We need the sheet that makes up the stator of a two-phase, 1.8 degree stepper motor. The stack is 53 mm long, and 105 of these sheets plus one end sheet fill it. That is 2.1 million a year, so cost per sheet matters.

Inside turns a rotor of 34.87 mm with 50 teeth, at a gap of 0.065 mm. Flux changes at up to 1,833 Hz. Eight poles each carry 20 turns of 0.7 mm wire over 0.9 mm of insulation, wound through the slot mouths by a 1.6 mm needle.

From the axis: the outside is 56.4 mm square. Mounting screws with 8.5 mm heads pass along the corners, centred on a 47.14 mm square. M3 tie screws pass at (25.4, -15.8), repeated every 90 degrees. Sheets must hold together as a stack before the screws go in. Detent torque should be low.

At this volume the sheet is stamped, from 0.5 mm M400-50A. Thinner steel would lose less at 1,833 Hz but needs more sheets for the same 53 mm.

Each pole has six teeth at 6.9 degrees against the rotor's 7.2. The steps between them cancel the fourth harmonic, which makes most of the detent torque. The six tips together are about 4.4 mm wide and the neck is 5.4 mm, so the tips saturate first. The yoke behind a pole is 3.2 mm, more than the 2.7 mm that half the neck's flux needs.

Slot mouths of 2.3 mm pass the needle. The corners are cut back to 19 mm from the middle planes, with a 4.6 mm radius round each screw head.

Four half-sheared pegs at 26 mm radius, 0.02 mm larger than the pits of the next sheet, hold the stack together. There are eight 3.3 mm holes, of which the screws use four. The 35 mm bore is honed after stacking.

The part in build123d (millimetres):

```python
"""Stator lamination."""

import math
from functools import cache
from build123d import *

FRAME = 56.4
CHANNEL_AT = 19  # the corner channels begin this far from the middle planes
CHANNEL_R = 4.6
CHANNEL_EDGE_R = 1.5
TIE_OUT, TIE_SIDE = 25.4, 15.8
SHEET = 0.5
POLES = 8
BORE_D = 35
YOKE = 25  # apothem of the slots' backs
NECK_W = 5.4
SHOE_AT = 19.8
SHOE_SLOPE = 20
SLOT_MOUTH = 2.3
SLOT_R = 0.8
POLE_TEETH = 6
POLE_TOOTH_PITCH = 6.9
POLE_GAP = (1.4, 0.9, 0.9)  # between two teeth: mouth, bottom, depth; the tips, a third of the pitch wide, saturate before neck and shoe
TIE_HOLE_D = 3.3
DIMPLE_D, DIMPLE_H, DIMPLE_GRIP = 1.6, 0.25, 0.02  # half-sheared interlocks
STATOR_DIMPLE_R = 26
UP = (Align.CENTER, Align.CENTER, Align.MIN)


def tan(degrees):
    return math.tan(math.radians(degrees))


def turned(point, degrees):
    c, s = math.cos(math.radians(degrees)), math.sin(math.radians(degrees))
    return point[0] * c - point[1] * s, point[0] * s + point[1] * c


def four(point):
    return [turned(point, 90 * k) for k in range(4)]


TIE_SCREWS = four((TIE_OUT, -TIE_SIDE))
STATOR_HOLES = TIE_SCREWS + four((TIE_OUT, TIE_SIDE))
STATOR_DIMPLES = four((STATOR_DIMPLE_R, 0))
POLE_ANGLES = [360 / POLES * k for k in range(POLES)]
SLOT_ANGLES = [a + 180 / POLES for a in POLE_ANGLES]
POLE_GAP_ANGLES = [a + POLE_TOOTH_PITCH * (k + 1 - POLE_TEETH / 2) for a in POLE_ANGLES for k in range(POLE_TEETH - 1)]


def frame_corners():
    """The scalloped outline of the stack as (x, y, radius)."""
    half = FRAME / 2
    quarter = [((half, CHANNEL_AT), CHANNEL_EDGE_R), ((CHANNEL_AT, CHANNEL_AT), CHANNEL_R), ((CHANNEL_AT, half), CHANNEL_EDGE_R)]
    return [(*turned(p, 90 * k), r) for k in range(4) for p, r in quarter]


def rounded(corners, z=0):
    """A sketch from corners (x, y, radius)."""
    with BuildSketch(Plane.XY.offset(z)) as shape:
        Polygon(*[c[:2] for c in corners], align=None)
        for radius in {c[2] for c in corners} - {0}:
            spots = [c[:2] for c in corners if c[2] == radius]
            fillet([v for v in shape.vertices() if any(math.dist((v.X, v.Y), s) < 1e-4 for s in spots)], radius)
    return shape.sketch


def slot_corners(inset, mouth, radius, throat=None):
    """One winding slot about +y, set in from the iron; with a throat it runs on inward to that radius."""
    half = 180 / POLES
    sin, cos = math.sin(math.radians(half)), math.cos(math.radians(half))
    neck, back = NECK_W / 2 + inset, YOKE - inset
    shoe = SHOE_AT + NECK_W / 2 * tan(SHOE_SLOPE) + inset / math.cos(math.radians(SHOE_SLOPE))
    tip = (shoe * sin - mouth / 2) / (cos + sin * tan(SHOE_SLOPE))
    on_pole = [((neck, back), radius), ((neck, shoe - neck * tan(SHOE_SLOPE)), radius), ((tip, shoe - tip * tan(SHOE_SLOPE)), 0)]
    left = [(*turned(p, half), r) for p, r in on_pole] + ([(-mouth / 2, throat, 0)] if throat else [])
    return [(0, back / cos, radius), *left, *[(-x, y, r) for x, y, r in reversed(left)]]


def gap_corners(radius, sizes, way):
    """The gap between two teeth about +y, cut outward (way 1) or inward (-1) from a circle."""
    mouth, bottom, depth = sizes
    lead = (mouth - bottom) / 2 / depth * 0.3
    right = [(mouth / 2 + lead, radius - way * 0.3), (bottom / 2, radius + way * depth)]
    corners = right + [(-x, y) for x, y in reversed(right)]
    return corners[::way]


@cache
def stator_sketch():
    with BuildSketch() as sheet:
        add(rounded(frame_corners()))
        Circle(BORE_D / 2, mode=Mode.SUBTRACT)
        with Locations(*[Rot(0, 0, a) for a in SLOT_ANGLES]):
            add(rounded(slot_corners(0, SLOT_MOUTH, SLOT_R, BORE_D / 2 - 1)), mode=Mode.SUBTRACT)
        with Locations(*[Rot(0, 0, a) for a in POLE_GAP_ANGLES]):
            Polygon(*gap_corners(BORE_D / 2, POLE_GAP, 1), align=None, mode=Mode.SUBTRACT)
        with Locations(*STATOR_HOLES):
            Circle(TIE_HOLE_D / 2, mode=Mode.SUBTRACT)
    return sheet.sketch


sketch = stator_sketch()
dimples = STATOR_DIMPLES
last = False

with BuildPart() as sheet:
    extrude(sketch, amount=SHEET)
    with Locations(*dimples):
        Cylinder(DIMPLE_D / 2, SHEET if last else DIMPLE_H, align=UP, mode=Mode.SUBTRACT)
    if not last:
        with Locations(*[(x, y, SHEET) for x, y in dimples]):
            Cylinder((DIMPLE_D + DIMPLE_GRIP) / 2, DIMPLE_H, align=UP)

result = sheet.part
```
